- Plinth under a side wall of a machine-tending station. It passes the load of two levelling feet into the wall, and takes the knocks of brooms and scrubbers, so it must be replaceable.
- Datum: the wall's outer face and the middle of its length. The wall is 115 mm thick and 860 mm long; its outer corners have a 55 mm radius.
- Feet: M16 studs, 43 mm in from the outer face and 348 mm either side of the middle. A 24 mm lock nut presses from below.
- Above lies the wall's steel floor, with M8 threads 65 mm in at ±402 mm, and 25 mm in at ±384 mm.
- Between the feet only the outer skin's lower edge needs covering.
- Load: up to 1.7 kN a foot.
- Wet floors with coolant.
- 400 a year.

The load is small: 1.7 kN on the lock nut's ring of about 210 mm² is 8 MPa. So this is a flat plate, laser-cut from 10 mm S235, drilled and powder-coated against the wet floor.

The plate is broad only where the feet are. Each end is a pad 119 x 114 mm with a 17.5 mm hole for the stud and two 9 mm holes for the M8 screws. Between the pads a strip 36 mm wide follows the outer skin. That halves the steel, from about 8 kg for a full rectangle to 3.8 kg.

The outline stands 2 mm proud of the wall's faces, so a scrubber meets the sole before the wall's paint. Its outer corners have a 57 mm radius, which keeps that margin round the bend. Four screws from below release it for replacement once the feet are off.

The model, in build123d:

```python
"""Side sole. The origin is on the floor, amid the station: the wall's outer face is at x = 455, the middle of its length at y = 0, and the sole's underside at z = 74."""

from build123d import *

DOWN = (Align.CENTER, Align.CENTER, Align.MAX)
CUT = Mode.SUBTRACT
SIDES = (1, -1)
CLEARANCE = {2: 2.4, 2.5: 2.9, 3: 3.4, 4: 4.5, 5: 5.5, 6: 6.6, 8: 9, 10: 11, 12: 13.5, 16: 17.5}
WALL_IN, WALL_OUT, WALL_END = 340, 455, 430
SOLE_T = 10
CORNER_R = 55
EAVE = 2
SOLE_Z = 74
WALL_FOOT = SOLE_Z + SOLE_T
FOOT_X = 412
FOOT_Y = 348
SOLE_SCREWS = ((390, 402), (430, 384))


def outline(*corners):
    """A flat face through corners (u, v) or (u, v, radius)."""
    face = Face(Wire.make_polygon([c[:2] for c in corners]))
    for corner in corners:
        if len(corner) > 2:
            face = face.fillet_2d(corner[2], [face.vertices().sort_by_distance((*corner[:2], 0))[0]])
    return face


def drill(places, diameter, depth):
    with Locations(*places):
        Cylinder(diameter / 2, depth, align=DOWN, mode=CUT)


out, end, pad = WALL_OUT + EAVE, WALL_END + EAVE, FOOT_Y - 30
half = [(out - 36, -pad, 12), (WALL_IN - EAVE, -pad, 8), (WALL_IN - EAVE, -end, 8), (out, -end, CORNER_R + EAVE)]
with BuildPart() as plate:
    extrude(Plane.XY.offset(SOLE_Z) * outline(*half, *[(x, -y, r) for x, y, r in half[::-1]]), SOLE_T, dir=(0, 0, 1))
    drill([Pos(FOOT_X, s * FOOT_Y, WALL_FOOT) for s in SIDES], CLEARANCE[16], SOLE_T)
    drill([Pos(x, s * y, WALL_FOOT) for x, y in SOLE_SCREWS for s in SIDES], CLEARANCE[8], SOLE_T)

result = plate.part
```
